The right knee drive of a walking exoskeleton runs between two housing halves; this is the wearer's side. Datum: knee pivot, x forward, y toward the wearer, z up the drive. Points are (x,z), mm.

- Other half: meets at y=0; its M4 screws enter at (82,64), (14,222).
- Inner parts end at y=21. Spine: M4 at x=92, z=85, 135, 187, 235; 5 mm dowels (92,105), (92,215). Screw foot: 5 mm dowel (71.5,105.75). Bearing block: countersunk M4 (41,262), (77,262). Thigh lugs: M5 (13.0,71.4), (11.3,82.3), (−5.9,190.9), (−7.7,201.8).
- Pivot bearing 20×37×9, y=12.5 to 21.5.
- Stop pin, 8 mm: (13.3,43.0). Grommet, 12 mm: (12,108). Cable clip, M4: (22,58).
- Crank guard, radius 56, turns ahead of the pivot; keep fingers out. Its cover ends at y=12.5.
- Rod eye, radius 9, y=12.7 to 18.7: circles the pivot at radius 45, from 38° (knee straight) to 158° (bent 120°), counted from +z toward +x. Shin bracket, from y=11.5: stays beyond radius 59; its top, 49 mm wide, spans 148° to 194° (knee straight) and 268° to 314° (bent 120°).
- Half of 3,960 N acts between pivot and bearing block, or screw foot at the end stop.
- Thigh cuff beyond y=26. 80 a year.

I mill this half from 7075 plate: first the outer face, then the inside with the bearing seat.

The wall is 3 mm thick, from y=21 to 24, and so stays clear of the cuff. Between the fixings it thins to 1.8 mm to save weight, and to 1.4 mm under the seam groove at z=200. Rims run down to y=0, where they close against the other half and give its two M4 screws their thread.

A boss carries the 36.99 mm bearing seat. A 2.5 mm lip with a 32 mm opening backs the outer ring, and a press tool can reach the inner ring through it. Half the load puts 1,980 / (37 × 9) = 6 MPa on the seat.

The upper spine dowel has a round hole. The lower one has a slot, 6 × 5.05 mm, so it sets only the angle and the two can't fight. The screw foot's dowel takes its load straight into the wall.

A shroud with an inner radius of 57 mm follows the guard with a 1 mm gap. The rod's eye reaches 169.5°. If the wall ended just past the shroud, at 127°, the eye would lie bare toward the wearer past 78° of knee bend, and could shear a finger against the wall's edge as the knee straightens. So the wall runs on at radius 57, right round below and behind the pivot, until it meets its own rear edge above. If it ended just past the eye, at 172°, the shin bracket's front corner would pass that end 7 mm off as the knee straightens, and shear a finger there instead. A 2 mm rim inside the curved edge runs down to y=13.5, and stops at 330°, short of the thigh sleeve. This clears the eye and the crank's cover by 1 mm and the shin bracket by 2 mm. The clip's screw gets a small boss for more thread.

The model, in build123d:

```python
"""Knee inner half R."""

import math
from collections import namedtuple
from functools import cache
from build123d import *

X, Y, Z = Vector(1, 0, 0), Vector(0, 1, 0), Vector(0, 0, 1)
LEAN = 13  # of the backpack; the hip drives stand upright
HIP_RANGE = (-20, 135)
KNEE_RANGE = (0, 120)
Drive = namedtuple("Drive", "screw top rod start foot spine rail shaft cap skirt ring side_screws dowels sensor_lead outer")
HIP = Drive(74, 160, 110, 45, -175.5, -189, 165, 55, 91, 12, 68, (-32, -80, -135, -180), (-52, -167), 25, 1)
KNEE = Drive(59, 255, 196, 38, -142.5, -183, 130, 84, 120, 0, 78, (-20, -68, -120, -170), (-40, -150), 5, -1)
KNEE_TILT = 9  # the knee drive leans forward of the thigh
HALF, FLOOR, CASE_EDGE, PANEL_T = 24, 21, 1.5, 1.8  # outer and inner face of a housing half, its edge radius, its wall beside the screw
CASE = 38
SIDE_SCREW_X = 33
DOWEL_SLOT = 6, 5.05  # a half hangs on the spine's upper dowel; the lower one only clocks it, in a slot along the spine
BOSS_R, BOSS_FACE, LIP_D, SEAM = 26, 12.5, 32, -55
PIVOT_BEARING_W = 9
CRANK_EYE = 11
PIVOT_SEAT = 36.99
PIN_END_D = 8
STOP_PIN_D = 10
HIP_OVERRUN, HIP_STOP_ARM, KNEE_STOP_ARM = 3, 64, 42  # degrees past its range at which the hip meets its stop pin; the pins' levers
BLOCK_H = 14
BLOCK_SCREW_X = 18
FOOT_H = 13.5
FOOT_DOWEL_X = 12.5
SENSOR_SCREW_R = 21.5
HIP_BOTTOM = -55
SHUTTER_SCREW = (90, 19.4)
HIP_OUTLINE = [(36, HIP.top + BLOCK_H), (36, 58, 12), (-26, 14, BOSS_R - 3), (-22, -20, 10), (8, HIP_BOTTOM, 30), (108, HIP_BOTTOM, 20), (112, -29), (112, HIP.top + BLOCK_H)]
HIP_RIMS = [[(0, 180), (39, 180), (39, 96, 4), (47, 90, 4), (47, 78, 4), (39, 68, 4), (39, 56.4, 15), (3, 30.6, 3.2), (3, 23.5), (0, 23.5)],
            [(125, -29.2), (108.5, -29.2), (105, -52, 17), (81, -52, 3.2), (77, -43, 4), (66, -43, 4), (66, -70), (125, -70)]]
LEAD_HOLE, LEAD_BUSH_R = 12, 22.5  # for a grommet; from the knee pivot to the bush of its sensor lead
KNEE_BOLTS = [(82, 64), (14, 222)]
SLEEVE_L = 184
THIGH_MOUTH = 228
SWIVEL_X = 22
LUG_Z = (74, 195)
LUG_SCREW_X = 24
LUG_SCREW_PITCH = 11
KNEE_LEAD_HOLE = (12, 108)
KNEE_CLIP = (22, 58)
SHROUD_R = 59.5
SHROUD_T = 2.5
SHROUD_END = 122
CHEEK_END = 172
CHEEK_R = SHROUD_R - SHROUD_T  # the inner half's wall runs right round the pivot, and covers the rod's eye
CHEEK_RIM_T, CHEEK_RIM_FACE, CHEEK_RIM_END = 2, 13.5, 330  # the rim inside its edge: thickness, face, and end in degrees from the top
CLEAR = {2.5: 2.9, 3: 3.4, 4: 4.5, 5: 5.5, 6: 6.6, 8: 9}
HEADS = {"ISO4762": {3: (5.5, 3, 2.5), 6: (10, 6, 5), 8: (13, 8, 6)},
         "ISO7380": {2.5: (4.7, 1.3, 1.5), 3: (5.7, 1.65, 2), 4: (7.6, 2.2, 2.5), 5: (9.5, 2.75, 3), 6: (10.5, 3.3, 4)},
         "ISO10642": {3: (6.72, 1.86, 2), 4: (8.96, 2.48, 2.5), 5: (11.2, 3.1, 3), 6: (13.44, 3.72, 4), 8: (17.92, 4.96, 5)}}
sin, cos = (lambda a: math.sin(math.radians(a))), (lambda a: math.cos(math.radians(a)))


def turned(point, angle):
    """A point of a side view, turned from +z toward +x; a corner radius is kept."""
    x, z, *radius = point
    return (x * cos(angle) + z * sin(angle), z * cos(angle) - x * sin(angle), *radius)


def on_thigh(*point):
    """A point given along the thigh from the knee, in the knee drive's own frame."""
    return turned(point, -KNEE_TILT)


def at(point, normal=Z, x_dir=None):
    """A place whose z points along normal."""
    normal = Vector(normal)
    return Plane(Vector(point), x_dir or (Y if abs(normal.X) > 0.99 else X if abs(normal.X) < 1e-6 else Z), normal).location


def on_side(y, points):
    """Places on a side face, looking away from the middle plane."""
    return [at((x, y, z), Y * math.copysign(1, y)) for x, z in points]


def corner(before, point, after, radius):
    """Start, middle and end of the arc that rounds a corner."""
    a, b = (before - point).normalized(), (after - point).normalized()
    half = math.acos(a.dot(b)) / 2
    reach = radius / math.tan(half)
    return point + a * reach, point + (a + b).normalized() * (radius / math.sin(half) - radius), point + b * reach


def outline(points):
    """A face from corners (x, y) or (x, y, radius)."""
    spots = [Vector(*p[:2]) for p in points]
    arcs = [corner(spots[k - 1], s, spots[(k + 1) % len(spots)], p[2]) if p[2:] and p[2] else (s,) for k, (s, p) in enumerate(zip(spots, points))]
    edges = []
    for arc, following in zip(arcs, arcs[1:] + arcs[:1]):
        if len(arc) == 3:
            edges.append(Edge.make_three_point_arc(*arc))
        if (arc[-1] - following[0]).length > 1e-6:
            edges.append(Edge.make_line(arc[-1], following[0]))
    face = Face(Wire(edges))
    return face if face.normal_at().Z > 0 else -face


def sector(radius, start, end):
    """A slice of a side view about its origin, between two angles from +z toward +x."""
    arc = [turned((0, radius), angle) for angle in (end, (start + end) / 2, start)]
    return Face(Wire([Edge.make_line((0, 0), arc[0]), Edge.make_three_point_arc(*arc), Edge.make_line(arc[2], (0, 0))]))


def inside_corners(sketch):
    """The sharp corners of a sketch that a cutter has to leave round."""
    found = []
    for face in sketch.faces():
        for vertex in face.vertices():
            spot = Vector(vertex)
            ways = [e.tangent_at(t) * (1 - 2 * t) for e in face.edges() for t in (0, 1) if (e.position_at(t) - spot).length < 1e-5]
            if (between := ways[0] + ways[1]).length > 0.05 and not face.is_inside(spot + between.normalized() * 0.05):
                found.append(vertex)
    return found


def spun(profile):
    """A solid of revolution about z from corners (r, z) or (r, z, radius)."""
    return Solid.revolve(Plane.XZ * outline(profile), 360, Axis.Z)


def cut_holes(places, profile):
    tool = spun([(0, profile[0][1]), *profile])
    add([place * tool for place in places], mode=Mode.SUBTRACT)


def drilled(places, d, depth, lead=0.0, point=False):
    """Holes down from each place, with a 45 degree lead-in or countersink, and a flat end or the drill's point."""
    mouth = [(d / 2 + lead, 0), (d / 2, -lead)] if lead else [(d / 2, 0)]
    cut_holes(places, [*mouth, (d / 2, -depth), (0, -depth - 0.3 * d * point)])


def countersunk(places, size, depth):
    drilled(places, CLEAR[size], depth, (HEADS["ISO10642"][size][0] - CLEAR[size]) / 2)


BLOCK_SIDE_SCREWS = [(s * BLOCK_SCREW_X, BLOCK_H / 2) for s in (-1, 1)]
SHROUD_START = 101
KNEE_OUTLINE = [(21, 269), (21, 229, 8), on_thigh(20, THIGH_MOUTH, 3), on_thigh(20, 210), on_thigh(14.5, 204), on_thigh(14.5, 52, 20),
                (-14, 21.9), (0, 0), turned((0, SHROUD_R), SHROUD_START), turned((-48, SHROUD_R, 30), SHROUD_START), (97, 71.8), (97, 269)]
KNEE_RIMS = [[(24, 280), (24, 216, 5), (7, 216, 4), (3, 225.5, 3.2), on_thigh(23, 225, 3.2), on_thigh(23, 210), on_thigh(0, 210), (-30, 280)],
             [on_thigh(0, 85.3), on_thigh(17.5, 85.3), on_thigh(17.5, 183.7), on_thigh(0, 183.7)],
             [(110, 71.8), (76, 71.8, 5), (76, 52, 6), turned((-49, SHROUD_R - SHROUD_T, 20), SHROUD_START),
              turned((0, SHROUD_R - SHROUD_T), SHROUD_START), turned((0, 110), SHROUD_START)],
             # behind the knee, from the pivot's boss up to the sleeve's end: it keeps fingers from the extension stop
             [(-7, 24), (-4.5, 24), (-4.5, 32, 3.2), *[on_thigh(x, THIGH_MOUTH - SLEEVE_L - 1) for x in (10, 0)]]]
KNEE_POCKET = [(28, 97, 10.5), (84, 97, 10.5), (50, 28, 10.5), (28, 28, 10.5)]
# These ease the inner half's round wall into the shroud's end and into the rear edge
KNEE_EASES = [[(0, 0), turned((0, SHROUD_R), SHROUD_END + 5), turned((0, CHEEK_R - 1), SHROUD_END + 28)],
              [on_thigh(34, 78), on_thigh(-5, 54), on_thigh(30, 30)]]
STOP_PINS = {HIP: turned((SWIVEL_X + STOP_PIN_D / 2, -HIP_STOP_ARM), HIP_RANGE[0] - HIP_OVERRUN - LEAN),
             KNEE: turned((-CRANK_EYE - STOP_PIN_D / 2, KNEE_STOP_ARM), KNEE.start + KNEE_RANGE[0])}
LUG_SCREWS = [on_thigh(LUG_SCREW_X, z + s * LUG_SCREW_PITCH / 2) for z in LUG_Z for s in (-1, 1)]


def on_cartridge(drive, points):
    return [(drive.screw + x, drive.top + z) for x, z in points]


def spine_dowels(drive):
    return on_cartridge(drive, [(SIDE_SCREW_X, z) for z in drive.dowels])


def sensor_screws(angle):
    return [turned((0, SENSOR_SCREW_R), angle + a) for a in (60, 180, 300)]


def shutter_screws():
    return [at((SHUTTER_SCREW[0], s * SHUTTER_SCREW[1], HIP_BOTTOM), -Z) for s in (-1, 1)]


def housing_half(drive, side):
    """Wall, rims and bearing boss on the -y (side -1) or +y side of a drive. The outer half carries the angle sensor."""
    shape, rims = (HIP_OUTLINE, HIP_RIMS) if drive is HIP else (KNEE_OUTLINE, KNEE_RIMS)
    wall = Plane.XZ.offset(-side * FLOOR)
    with BuildPart() as half:
        with BuildSketch(wall) as plan:
            add(outline(shape))
            Circle(BOSS_R + 0.5)
            if drive is KNEE:
                end = CHEEK_END if side == drive.outer else SHROUD_END + 5
                add(sector(SHROUD_R, SHROUD_START, end))
                if side != drive.outer:
                    Circle(CHEEK_R)
                    add([outline(ease) for ease in KNEE_EASES])
                fillet(plan.vertices().sort_by_distance(turned((0, SHROUD_R), end))[0], 4)
            fillet(inside_corners(plan.sketch_local), 8)
        extrude(amount=HALF - FLOOR, dir=Y * side)
        fillet(half.faces().sort_by(Axis.Y)[-(side > 0)].edges(), CASE_EDGE)
        with BuildSketch(wall) as border:
            add([outline(rim) for rim in rims])
            if drive is KNEE:
                add(sector(SHROUD_R + 1, SHROUD_START, SHROUD_END) - sector(SHROUD_R - SHROUD_T, SHROUD_START, SHROUD_END))
            add(plan.sketch_local, mode=Mode.INTERSECT)
        extrude(amount=FLOOR, dir=Y * -side)
        if drive is KNEE and side != drive.outer:
            inner = CHEEK_R - CHEEK_RIM_T
            with BuildSketch(wall):  # low rim inside the round wall's edge, from the shroud to short of the thigh sleeve
                Circle(SHROUD_R + 1)
                Circle(inner, mode=Mode.SUBTRACT)
                add(outline([(0, 0), turned((0, inner - 1), SHROUD_END), turned((-99, inner - 1), SHROUD_END), turned((0, 99), CHEEK_RIM_END)]), mode=Mode.SUBTRACT)
                add(plan.sketch_local, mode=Mode.INTERSECT)
            extrude(amount=FLOOR - CHEEK_RIM_FACE, dir=Y * -side)
        with BuildSketch(wall):
            add(outline([(drive.screw + x, drive.top + z, 10.5) for x, z in ((-17, -4), (27, -4), (27, drive.foot + 1), (-17, drive.foot + 1))]))
            if drive is KNEE:
                add(outline(KNEE_POCKET))
                SlotArc(Edge.make_circle(41.5, start_angle=90 - end + 22, end_angle=10), 23)
        extrude(amount=HALF - FLOOR - PANEL_T, dir=Y * side, mode=Mode.SUBTRACT)
        with BuildSketch(wall) as boss:
            Circle(BOSS_R)
            add(border.sketch_local.faces().sort_by_distance((0, 0))[0])
            fillet(boss.vertices().filter_by(lambda v: abs(Vector(v).length - BOSS_R) < 0.01 and v.Y > 1), 3.2)  # where the rim meets it
        extrude(amount=FLOOR - BOSS_FACE, dir=Y * -side)
        drilled([at((0, side * BOSS_FACE, 0), Y * -side)], PIVOT_SEAT, PIVOT_BEARING_W, 0.5)
        drilled(on_side(side * HALF, [(0, 0)]), LIP_D, 3)
        with BuildSketch(Plane.XZ.offset(-side * HALF)):
            with Locations((drive.screw, drive.top + SEAM - drive.skirt)):
                SlotOverall(2 * CASE - 6, 1.6)  # seam below the motor
        extrude(amount=0.4, dir=Y * -side, mode=Mode.SUBTRACT)
        drilled(on_side(side * HALF, on_cartridge(drive, [(SIDE_SCREW_X, z) for z in drive.side_screws])), CLEAR[4], 3)
        upper, lower = spine_dowels(drive)
        drilled(on_side(side * HALF, [upper, *on_cartridge(drive, [(FOOT_DOWEL_X, drive.foot - FOOT_H / 2)])]), 5, 3)
        with BuildSketch(wall):
            with Locations(lower):
                SlotOverall(*DOWEL_SLOT, rotation=90)
        extrude(amount=HALF - FLOOR, dir=Y * side, mode=Mode.SUBTRACT)
        countersunk(on_side(side * HALF, on_cartridge(drive, BLOCK_SIDE_SCREWS)), 4, 3)
        if drive is KNEE:
            drilled(on_side(side * HALF, LUG_SCREWS), CLEAR[5], 3)
        else:
            drilled([shutter_screws()[side > 0]], 3, 4)
        drilled(on_side(side * HALF, [STOP_PINS[drive]]), PIN_END_D, 3)
        if side == drive.outer:
            drilled(on_side(side * HALF, sensor_screws(drive.sensor_lead)), 2.5, HALF - BOSS_FACE)
            with BuildSketch(wall):  # way in for the sensor's lead, past the bearing
                with Locations(turned((0, LEAD_BUSH_R + 5), drive.sensor_lead)):
                    SlotCenterToCenter(10, 6.4, rotation=90 - drive.sensor_lead)
            extrude(amount=FLOOR - BOSS_FACE, dir=Y * -side, mode=Mode.SUBTRACT)
            drilled(on_side(side * HALF, [turned((0, LEAD_BUSH_R), drive.sensor_lead)]), 6.1, 3)
    return half.part


@cache
def make_knee_inner_half_r():
    with BuildPart() as half:
        add(housing_half(KNEE, 1))
        drilled(on_side(HALF, KNEE_BOLTS), 4, HALF)
        with BuildSketch(Plane.XZ.offset(-FLOOR)):  # boss for the cable clip's screw
            with Locations(KNEE_CLIP):
                Circle(4.5)
        extrude(amount=3)
        drilled(on_side(HALF, [KNEE_CLIP]), 4, 6)
        drilled(on_side(HALF, [KNEE_LEAD_HOLE]), LEAD_HOLE, 3)
    return half.part


result = make_knee_inner_half_r()
```
